The oven's vacuum valve hangs behind the front sheet, and its stem comes out through it. This part closes the valve's top, guides the stem, holds the valve to the sheet and limits the turn to 90°.

Heights are along the stem from the sheet's back, positive toward the user.
- Front sheet: 1 mm, hole 18.5 mm, with a 0.5 mm film on it. A collar, M18 × 1 and 14 mm high, tightens on the film from outside.
- Valve body: top at −5; four M3 holes at a radius of 12.5 mm. Its 14 mm packing box is filled up to −7.
- A 3 mm dowel, 14 mm from the axis and midway between two of these holes, stands in body and sheet.
- Stem: 7.94 mm, stainless. A 3 mm cross pin at 19 reaches 7 mm from the axis, away from the dowel when shut. It opens anticlockwise. The collar must pass over it.
- The knob leaves room 20 mm across, up to 22.
- Hand torque: up to 3 N m.
- Dry running, room air up to 40 °C.
- 300 a year.

One turned piece does all four jobs, so stem, packing and panel thread share an axis. Brass machines easily and runs dry against the stainless stem; it is nickel-plated outside only. The bore is plugged for the plating, because dry nickel tends to gall on stainless steel.

A 34 mm flange, 5 mm thick, fills the space between body and sheet. Its counterbores are 3.2 mm deep, so the 3 mm heads of the M3 screws stay below the face that meets the sheet. A 13.9 mm nose reaches down to −7 and keeps the packing in its box. The 8 mm bore guides the stem all round over 24 mm.

The M18 × 1 thread ends at 21, inside the knob. About a third of its top 4 mm is milled away, and the two flanks stop the cross pin 90° apart. The pin bears between radii of 4 and 7 mm, with about 3,000 / 5.5 = 545 N. It ends inside the thread's root radius of 8.4 mm, so the collar screws on over it.

The dowel passes through the flange and leads the torque into the sheet: 3,000 / 14 = 214 N.

The model, in build123d:

```python
"""Ball sleeve."""

from build123d import *

CLEAR = {3: 3.4, 4: 4.5, 5: 5.5, 6: 6.6, 8: 9}
RELIEF = 2
SHEET = 1
VALVE_TOP = -5
STEM_D = 8
PACKING_D, PACKING_Z = 14, (-8.5, -7)
SLEEVE_D, SLEEVE_TOP, SLEEVE_FLANGE = 18, 21, 34
SLEEVE_SCREWS = [(at.position.X, at.position.Y) for at in PolarLocations(12.5, 4, 45)]
SLEEVE_SINK = (6, 3.2)
STOP_Z = 19
STOP_D = 3
DOWEL_X = -14
CUT = Mode.SUBTRACT
ACROSS = {"X": (Plane.YZ, Vector(1, 0, 0)), "Y": (Plane.XZ, Vector(0, 1, 0)), "Z": (Plane.XY, Vector(0, 0, 1))}
ORIGIN = ((0, 0),)


def prism(axis, sketch, start, end, mode=Mode.ADD):
    """Extrudes a sketch along an axis; its two coordinates are the other axes, in the order x, y, z."""
    plane, way = ACROSS[axis]
    extrude(Pos(way * start) * (plane * sketch), amount=end - start, dir=way, mode=mode)


def outline(*points):
    with BuildSketch() as s:
        with BuildLine():
            Polyline(*points, close=True)
        make_face()
    return s.sketch


def turned(*points, mode=Mode.ADD):
    """Revolves a profile of (radius, z) about z."""
    revolve(Plane.XZ * outline(*points), Axis.Z, mode=mode)


def screwed_end(d, pitch, shoulder, end):
    """Profile of a male thread, from the relief at its shoulder to the chamfer at its end."""
    step, root = pitch if end > shoulder else -pitch, d / 2 - 0.75 * pitch
    return [(root, shoulder), (root, shoulder + RELIEF * step), (d / 2, shoulder + RELIEF * step), (d / 2, end - 0.75 * step), (root, end)]


def discs(d, places=ORIGIN, bore=0):
    with BuildSketch() as s:
        with Locations(*places):
            Circle(d / 2)
            if bore:
                Circle(bore / 2, mode=CUT)
    return s.sketch


def rects(w, h, places=ORIGIN, r=0):
    with BuildSketch() as s:
        with Locations(*places):
            RectangleRounded(w, h, r) if r else Rectangle(w, h)
    return s.sketch


def span(u0, u1, v0, v1, r=0):
    return rects(u1 - u0, v1 - v0, [((u0 + u1) / 2, (v0 + v1) / 2)], r)


def sleeve():
    """Bonnet and panel bush in one. Its flange is screwed down on the body, and the dowel keys it to body and panel; its thread carries the collar."""
    bore, nose, r, rim = STEM_D / 2, PACKING_D / 2 - 0.05, SLEEVE_D / 2, SLEEVE_FLANGE / 2
    with BuildPart() as p:
        turned((bore, PACKING_Z[1]), (nose, PACKING_Z[1]), (nose, VALVE_TOP), (rim, VALVE_TOP), (rim, 0), (r, 0), (r, SHEET), *screwed_end(SLEEVE_D, 1, SHEET, SLEEVE_TOP), (bore, SLEEVE_TOP))
        prism("Z", discs(CLEAR[3], SLEEVE_SCREWS), VALVE_TOP, 0, CUT)
        prism("Z", discs(SLEEVE_SINK[0], SLEEVE_SCREWS), -SLEEVE_SINK[1], 0, CUT)
        prism("Z", discs(STOP_D + 0.1, [(DOWEL_X, 0)]), VALVE_TOP, 0, CUT)
    return p.part


with BuildPart() as p:
    add(sleeve())
    prism("Z", span(-STOP_D / 2, SLEEVE_D, -STOP_D / 2, SLEEVE_D), STOP_Z - 2, SLEEVE_TOP, CUT)

result = p.part
```
